We need a step for a folding ladder, and 480,000 of them a year. It ties two hollow aluminium rails together and must never turn or work loose.

The rails are 25 mm wide, with their centres 165 mm either side of the ladder's middle. The step goes through a square hole in each wall, 30.4 mm with 4.2 mm corners. The walls are 1.2 mm thick at the hole, with 22 mm of hollow between them, and their outer faces are 177.2 mm from the middle.

People stand on it in wet shoes, on whichever side is up, with the ladder at 65 to 72 degrees. The worst load is 1,470 N at mid-span, repeated for years. Keep it light, since every gram counts sixteen times.

The step is a square extruded tube, sawn to length and fixed by forming its own ends, so it needs no welds or screws. Outside it is 30 mm, which slides through the holes; the square shape stops it turning.

Once in place it is expanded tight in the holes and swelled to 31.2 mm in the hollow between the walls. Its ends are flared to 33 mm outside. Each rail is then held from both sides.

The load gives 1,470 x 330 / 4 = 121 N m. With a 1.7 mm wall the section has 23,300 mm⁴. At 65 degrees a corner lies 18.6 mm out, so it sees 97 MPa, 40% of 6061-T6's proof stress. That is near the fatigue limit. The bore has 4.5 mm corners, which keeps metal in the corners.

All four sides have five grooves, 0.5 mm deep at 4 mm pitch, for grip whichever side is up. They come with the extrusion.

The part in CadQuery (millimetres):

```python
"""Rung."""

import cadquery as cq

WIDTH = 355
STILE_T = 25
STILE_WALL = 1.5
PANEL_DEPTH = 0.3
STILE_Z = (WIDTH - STILE_T) / 2
RUNG, RUNG_R, RUNG_PLAY = 30, 4, 0.2  # the play is taken up when the rung is expanded
RUNG_WALL, BORE_R = 1.7, 4.5  # the bore leaves full corners, against fatigue
GROOVES, GROOVE_PITCH, GROOVE_W, GROOVE_DEPTH = 5, 4, 2.4, 0.5
FLARE_W, FLARE_T, FLARE_R = 1.5, 1.2, 1
SWELL = 0.6  # the rung is expanded inside the stile


def rounded_bar(size, radius, length, z=0):
    """Square bar with rounded corners, centred on height z."""
    return (
        cq.Workplane("XY")
        .box(size, size, length)
        .edges("|Z")
        .fillet(radius)
        .translate((0, 0, z))
    )


face, bore = WIDTH / 2 - PANEL_DEPTH, RUNG - 2 * RUNG_WALL
bore_bar = rounded_bar(bore, BORE_R, 2 * WIDTH)

groove = (
    cq.Workplane("XY")
    .polyline(
        [
            (RUNG / 2, -GROOVE_W / 2),
            (RUNG / 2, GROOVE_W / 2),
            (RUNG / 2 - GROOVE_DEPTH, GROOVE_W / 2 - GROOVE_DEPTH),
            (RUNG / 2 - GROOVE_DEPTH, -GROOVE_W / 2 + GROOVE_DEPTH),
        ]
    )
    .close()
    .extrude(face, both=True)
)

rung = rounded_bar(RUNG, RUNG_R, 2 * face)
for angle in (0, 90, 180, 270):
    for i in range(GROOVES):
        y = (i - (GROOVES - 1) / 2) * GROOVE_PITCH
        rung = rung.cut(groove.translate((0, y, 0)).rotate((0, 0, 0), (0, 0, 1), angle))
rung = rung.cut(bore_bar)

flare = (
    rounded_bar(RUNG + 2 * FLARE_W, RUNG_R + FLARE_W, FLARE_T, face + FLARE_T / 2)
    .cut(bore_bar)
    .faces(">Z")
    .edges()
    .fillet(FLARE_R)
)
# tight in the holes of the stile
tight = rounded_bar(RUNG + 2 * RUNG_PLAY, RUNG_R + RUNG_PLAY, 2 * (face - STILE_Z), STILE_Z)
# swelling between its walls
swelling = rounded_bar(RUNG + 2 * SWELL, RUNG_R + SWELL, STILE_T - 2 * STILE_WALL, STILE_Z)
end = tight.union(swelling).cut(bore_bar).union(flare)

swollen_bore = rounded_bar(
    bore + 3 * SWELL,
    BORE_R + 1.5 * SWELL,
    STILE_T - 2 * STILE_WALL - 2 * RUNG_WALL,
    STILE_Z,
)

result = (
    rung.union(end)
    .union(end.mirror("XY"))
    .cut(swollen_bore)
    .cut(swollen_bore.mirror("XY"))
)
```
